Everything above a guide robot's waist turns on this part, ±30°. Datum: the yaw axis, at the top of the 58 mm hub it rests on.

- Hub: M4 clearance holes on a 45 mm circle, at 45° to x; screws enter from above.
- Joint fork, on top: 5.5 mm holes at (±7.5, ±7.5), and 3 mm dowels at (0, ±10).
- Two push cylinders, on top: ball studs with M5 threads in their feet at (±45, 30), 700 N each, up or down.
- Belly shells: M4 rods at (±68, −28).
- Cable bundles: 24 mm grommet holes at (±46, −24).

The pelvis lid, with a 132 mm round opening about the axis, lies 1 mm below the datum, and the lowest belly shell's edge starts 6.6 mm above it. The edge shows as a dark line at the waist, so stay inside an oval 236 mm wide that runs from y = −76 to 72. Make 100 a year.

Everything bolts to one level, so this is a flat plate: mild steel S235, laser-cut, then drilled, tapped and reamed, and painted black for the visible edge.

The gap between lid and belly shell allows 6 mm. That gives the fork's M5 screws and the shell rods threads in the plate itself. A cylinder's foot is 54 mm from the axis, 25 mm outside the hub. If only a 60 mm strip carries its 700 N, the stress is 700 × 25/(60 × 6²/6) = 49 MPa, which mild steel takes easily.

The hub screws are countersunk, because the fork's foot lies over the middle. The dowel holes are reamed 0.02 mm under size, so the dowels press in and take the yaw torque off the fork's screws. The cylinder studs get 5.5 mm clearance holes and are bolted from below. The outline, 222 mm at its corner points, has large radii and follows the waist just inside the oval.

The model, in build123d:

```python
"""Turntable. Heights count from the floor: the brief's datum, the hub's top, is z = 1118."""

import math
from build123d import *

def paired(*points):
    """Each point and its mirror image across the middle."""
    return [(s * u, *rest) for u, *rest in points for s in (1, -1)]


X, Y, Z = Vector(1, 0, 0), Vector(0, 1, 0), Vector(0, 0, 1)
FLOW = -1  # marks a point of an outline that the line flows through; any other third number is a corner's radius
CLEARANCE = {2: 2.4, 2.5: 2.9, 3: 3.4, 4: 4.5, 5: 5.5, 6: 6.6, 8: 9}
SUNK_HEAD = 2.24  # ISO 10642: head over thread diameter
LEAD_IN = 0.3  # chamfer on seats and shaft ends
RING_INNER_CIRCLE = 45
TABLE_Z, TABLE_T = 1118, 6  # the turntable's edge is the dark waist seam
TABLE_TOP = TABLE_Z + TABLE_T
TABLE_OUTLINE = [(52, -73, 110), (111, -36, 56), (111, 34, 56), (52, 68, 110)]
TABLE_CABLE_HOLES, TABLE_CABLE_D = paired((46, -24)), 24
FORK_SCREWS = paired((7.5, 7.5), (7.5, -7.5))
PRESS = 0.02
FORK_DOWELS, FORK_DOWEL = [(0, 10), (0, -10)], (3, 8)
WAIST_RAMS = paired((45, 30))
BAND_POSTS = paired((68, -28))


def sin(degrees):
    return math.sin(math.radians(degrees))


def cos(degrees):
    return math.cos(math.radians(degrees))


def ring_of(diameter, count=4, start=45):
    """Points on a pitch circle."""
    return [(diameter / 2 * cos(start + 360 * k / count), diameter / 2 * sin(start + 360 * k / count)) for k in range(count)]


def symmetric(half):
    """A whole outline from its +u half."""
    return [*half, *((-u, *rest) for u, *rest in reversed(half) if u)]


def shifted(points, gap, closed=True):
    """The points moved sideways by gap, to the right of their run."""
    out, count = [], len(points)
    for k, p in enumerate(points):
        pairs = [(points[k - 1], p), (p, points[(k + 1) % count])][(not closed and k == 0):(1 if not closed and k == count - 1 else 2)]
        normals = [Vector(b[1] - a[1], a[0] - b[0]).normalized() for a, b in pairs]
        way = (normals[0] + normals[-1]).normalized()
        way *= gap / max(way.dot(normals[0]), 0.3)
        out.append((p[0] + way.X, p[1] + way.Y, *p[2:]))
    return out


def figure(points, grow=0):
    """A face from corners (u, v), rounded corners (u, v, radius) and points that it flows through (u, v, FLOW)."""
    points = list(points)
    if sum(a[0] * b[1] - a[1] * b[0] for a, b in zip(points, points[1:] + points[:1])) < 0:
        points.reverse()
    if grow:
        points = shifted(points, grow)
    corners = [k for k, p in enumerate(points) if p[2:] != (FLOW,)]
    if not corners:
        return Face(Wire([Edge.make_spline([Vector(p[:2]) for p in points], periodic=True)]))
    points = points[corners[0]:] + points[:corners[0]]
    edges, run, first = [], [], None
    for k, p in enumerate(points):
        here = enter = leave = Vector(p[:2])
        if p[2:] == (FLOW,):
            run.append(here)
            continue
        if p[2:] and p[2]:
            back, on = ((Vector(q[:2]) - here).normalized() for q in (points[k - 1], points[(k + 1) % len(points)]))
            half = back.get_angle(on) / 2
            enter, leave = (here + way * p[2] * cos(half) / sin(half) for way in (back, on))
            edges.append(Edge.make_three_point_arc(enter, here + (back + on).normalized() * p[2] * (1 / sin(half) - 1), leave))
        if run:
            edges += joining([*run, enter])
        run, first = [leave], enter if first is None else first
    return Face(Wire(edges + joining([*run, first])))


def joining(run):
    if len(run) > 2:
        return [Edge.make_spline(run)]
    return [Edge.make_line(*run)] if (run[1] - run[0]).length > 1e-5 else []


def disc(centre, diameter):
    return Face(Wire.make_circle(diameter / 2, Plane((*centre, 0))))


def across(axis, level):
    """The sketch plane square to an axis: (y, z) on x, (x, z) on y, (x, y) on z."""
    return {"x": Plane.YZ.offset(level), "y": Plane.XZ.offset(-level), "z": Plane.XY.offset(level)}[axis]


def pad(faces, axis, start, end, mode=Mode.ADD):
    """Extrudes sketches along an axis between two levels."""
    faces = faces if isinstance(faces, list) else [faces]
    return extrude([across(axis, min(start, end)) * face for face in faces], abs(end - start), dir={"x": X, "y": Y, "z": Z}[axis], mode=mode)


def pocket(faces, axis, start, end):
    pad(faces, axis, start, end, Mode.SUBTRACT)


def holes(centres, diameter, axis, start, end):
    pocket([disc(c, diameter) for c in centres], axis, start, end)


def countersunk(centres, thread, axis, mouth, end):
    holes(centres, CLEARANCE[thread], axis, mouth, end)
    inward, head = {"x": X, "y": Y, "z": Z}[axis] * math.copysign(1, end - mouth), SUNK_HEAD * thread / 2
    add([Solid.make_cone(head, 0.5, head - 0.5, Plane(across(axis, mouth).from_local_coords(c), z_dir=inward)) for c in centres], mode=Mode.SUBTRACT)


def seat_bore(centre, diameter, axis, mouth, end):
    """A reamed seat with a lead-in at its mouth."""
    holes([centre], diameter, axis, mouth, end)
    inward, r = {"x": X, "y": Y, "z": Z}[axis] * math.copysign(1, end - mouth), diameter / 2 + LEAD_IN
    add(Solid.make_cone(r, r - 1, 1, Plane(across(axis, mouth).from_local_coords(centre), z_dir=inward)), mode=Mode.SUBTRACT)


with BuildPart() as table:
    pad(figure(symmetric(TABLE_OUTLINE)), "z", TABLE_Z, TABLE_TOP)
    holes(TABLE_CABLE_HOLES, TABLE_CABLE_D, "z", TABLE_Z, TABLE_TOP)
    for centre in FORK_DOWELS:
        seat_bore(centre, FORK_DOWEL[0] - PRESS, "z", TABLE_TOP, TABLE_Z)
    holes(WAIST_RAMS, CLEARANCE[5], "z", TABLE_Z, TABLE_TOP)
    holes(FORK_SCREWS, 5, "z", TABLE_Z, TABLE_TOP)
    holes(BAND_POSTS, 4, "z", TABLE_Z, TABLE_TOP)
    countersunk(ring_of(RING_INNER_CIRCLE), 4, "z", TABLE_TOP, TABLE_Z)

result = table.part
```
